A spraying drone's frame has two rear corners, left and right, which are mirror images. At each, a rail, a cross member and a folding arm's fork meet. 400 a year.

Datum: the arm's upright hinge axis, at mid-height of the frame.
- Rail: box 30 x 30 x 2, at least 25.5 inside, axis at y 74, running to +x from x 45.
- Cross member: same box, axis at x 0, running to +y from y 95.
- Both tubes have 5.5 mm upright holes 9 and 33 from their ends.
- The fork stands under the frame, on a face 15 from mid-height. Its four M5 screws lie at (-32.9, ±6.1), (14.4, 30.2) and (2.6, 33.4).
- The hinge pin's 10 mm shoulder enters 9 mm deep; an M8 thread follows.
- A cover's M4 screw comes from above at (0, 88).
- Bending in the cross member: 190 N m. Outdoors, with farm chemicals.

The two corners are mirror images, but the block needn't be. I make both faces alike: the pin's seat is bored 9 mm deep from above and below, and all threads go through. Turned over, one piece serves left and right.

It is milled from 6061-T6 plate, 30 thick like the tubes, and anodised. Two spigots 25.4 square and 42 long enter the boxes, with room for epoxy round them. Their edges are chamfered 1 mm to clear the tubes' inside corners. Both tube bolts pass through each spigot.

The metal near mid-height carries little of the bending, so an 18 mm bore runs in from each spigot's end, 68 and 88 deep. If the cross spigot took all 190 N m at its first bolt hole, it would see about 100 MPa, well under the 240 MPa yield. Fillets of 6.5 mm ease the inner corners between spigots and body.

The model, in FreeCAD:

```python
"""Rear corner block. Alike on both faces, so that one piece serves left and right."""

import math
import FreeCAD as App
import Part
from FreeCAD import Vector

RAIL = 30
RAIL_Y = 148
HINGE_Y = 222
SPIGOT, SPIGOT_LENGTH, SPIGOT_BOLTS, SPIGOT_CHAMFER = 25.4, 42, (9, 33), 1  # epoxy fills the gap, and cures in a fixture before the bolts are tightened
RAIL_SHOULDER, CROSS_SHOULDER = 45, 95  # from the hinge pin
SPIGOT_BORE, SPIGOT_BORE_DEPTHS = 18, (68, 88)  # lightening bores on the neutral axis
SIDE_FOLD = 105
PIN, PIN_LENGTH, PIN_THREAD = 10, 70, 8  # ISO 7379 shoulder screw
FORK_GAP = 52
LUG = 9
YOKE_R = 42
YOKE_SCREW_R = 33.5
YOKE_SCREW_ANGLES = (-138, -117, 117, 138)
COVER_SCREW_Y = 134
CLEAR = {3: 3.4, 4: 4.5, 5: 5.5, 6: 6.6}
SIDES = (-1, 1)
X = Vector(1, 0, 0)
Y = Vector(0, 1, 0)
Z = Vector(0, 0, 1)


def polar(radius, angle):
    return radius * math.cos(math.radians(angle)), radius * math.sin(math.radians(angle))


def block(xs, ys, zs):
    """A box between two values on each axis."""
    return Part.makeBox(abs(xs[1] - xs[0]), abs(ys[1] - ys[0]), abs(zs[1] - zs[0]), Vector(min(xs), min(ys), min(zs)))


def bore(shape, point, way, d, depth, lead=0.0):
    """Cut a hole into shape from point, against way, with a lead-in chamfer."""
    shape = shape.cut(Part.makeCylinder(d / 2, depth, point, way * -1))
    if lead:
        shape = shape.cut(Part.makeCone(d / 2 + lead, d / 2, lead, point, way * -1))
    return shape


def corners(solid, points):
    """The upright edges at points, of a solid centred on z = 0."""
    return [e for e in solid.Edges if any(e.CenterOfMass.distanceToPoint(Vector(x, y, 0)) < 0.01 for x, y in points)]


RAIL_OFFSET = HINGE_Y - RAIL_Y
CORNER_TAPS = [polar(YOKE_SCREW_R, a - SIDE_FOLD / 2) for a in YOKE_SCREW_ANGLES]
CORNER_BOLTS = [(RAIL_SHOULDER + b, RAIL_OFFSET) for b in SPIGOT_BOLTS] + [(0, CROSS_SHOULDER + b) for b in SPIGOT_BOLTS]
SPIGOT_ENDS = [(Vector(RAIL_SHOULDER + SPIGOT_LENGTH, RAIL_OFFSET, 0), X), (Vector(0, CROSS_SHOULDER + SPIGOT_LENGTH, 0), Y)]
COVER_TAP = (0, HINGE_Y - COVER_SCREW_Y)
PIN_SEAT = PIN_LENGTH - FORK_GAP - LUG
CHAMFER_OUT = 0.5  # the chamfers' vee lies so far beside each spigot, and runs out in the shoulder
SPIGOT_EDGES = [((RAIL_SHOULDER, RAIL_OFFSET + s * (SPIGOT / 2 + CHAMFER_OUT)), 0) for s in SIDES] + [((s * (SPIGOT / 2 + CHAMFER_OUT), CROSS_SHOULDER), 90) for s in SIDES]


def corner_plate():
    half, web = SPIGOT / 2, RAIL_SHOULDER - 7
    rail_end, cross_end = RAIL_SHOULDER + SPIGOT_LENGTH, CROSS_SHOULDER + SPIGOT_LENGTH
    rail_tips = [(rail_end, RAIL_OFFSET - half), (rail_end, RAIL_OFFSET + half)]
    cross_tips = [(half, cross_end), (-half, cross_end)]
    roots = [(web, RAIL_OFFSET - half), (half, RAIL_OFFSET + half), (-half, CROSS_SHOULDER - 9)]
    rim = [(-YOKE_R, 14), (-YOKE_R, -14), (-8, -24), (20, -20), (web, 30)]
    points = [*rim, roots[0], *rail_tips, roots[1], *cross_tips, roots[2]]
    outline = Part.makePolygon([Vector(x, y, -RAIL / 2) for x, y in points + points[:1]])
    plate = Part.Face(outline).extrude(Vector(0, 0, RAIL))
    plate = plate.makeFillet(14, corners(plate, rim))
    plate = plate.makeFillet(6.5, corners(plate, roots))
    return plate.makeChamfer(1.5, corners(plate, rail_tips + cross_tips))


def corner_blank():
    """The block with its two spigots, whose chamfers clear the inside corners of the box section."""
    triangle = Part.makePolygon([Vector(0, 0, 0), Vector(0, 5, 5), Vector(0, -5, 5), Vector(0, 0, 0)])
    vee = Part.Face(triangle).extrude(Vector(SPIGOT_LENGTH + 1, 0, 0))
    vee_end = Part.makeCone(0, 5, 5, Vector(0, 0, 0), Z, 180).rotated(Vector(0, 0, 0), Z, 90)
    vee = vee.fuse(vee_end)

    blank = corner_plate()
    for s in SIDES:
        blank = blank.cut(block((RAIL_SHOULDER, 100), (0, 100), (s * SPIGOT / 2, s * RAIL)))
        blank = blank.cut(block((-RAIL, RAIL), (CROSS_SHOULDER, 150), (s * SPIGOT / 2, s * RAIL)))
        for (x, y), turn in SPIGOT_EDGES:
            place = App.Placement(
                Vector(x, y, s * (SPIGOT / 2 - SPIGOT_CHAMFER - CHAMFER_OUT)),
                App.Rotation(Z, turn) * App.Rotation(X, 90 - 90 * s),
            )
            blank = blank.cut(vee.transformed(place.toMatrix()))
    for x, y in CORNER_BOLTS:
        blank = bore(blank, Vector(x, y, RAIL / 2), Z, CLEAR[5], RAIL)
    for (end, way), depth in zip(SPIGOT_ENDS, SPIGOT_BORE_DEPTHS):
        blank = bore(blank, end, way, SPIGOT_BORE, depth)
    return blank


corner = corner_blank()
for s in SIDES:
    corner = bore(corner, Vector(0, 0, s * RAIL / 2), Z * s, PIN, PIN_SEAT, 0.5)
corner = bore(corner, Vector(0, 0, RAIL / 2), Z, PIN_THREAD, RAIL)
for x, y in CORNER_TAPS:
    corner = bore(corner, Vector(x, y, RAIL / 2), Z, 5, RAIL)
corner = bore(corner, Vector(*COVER_TAP, RAIL / 2), Z, 4, RAIL)

result = corner.removeSplitter()
Part.show(result)
```
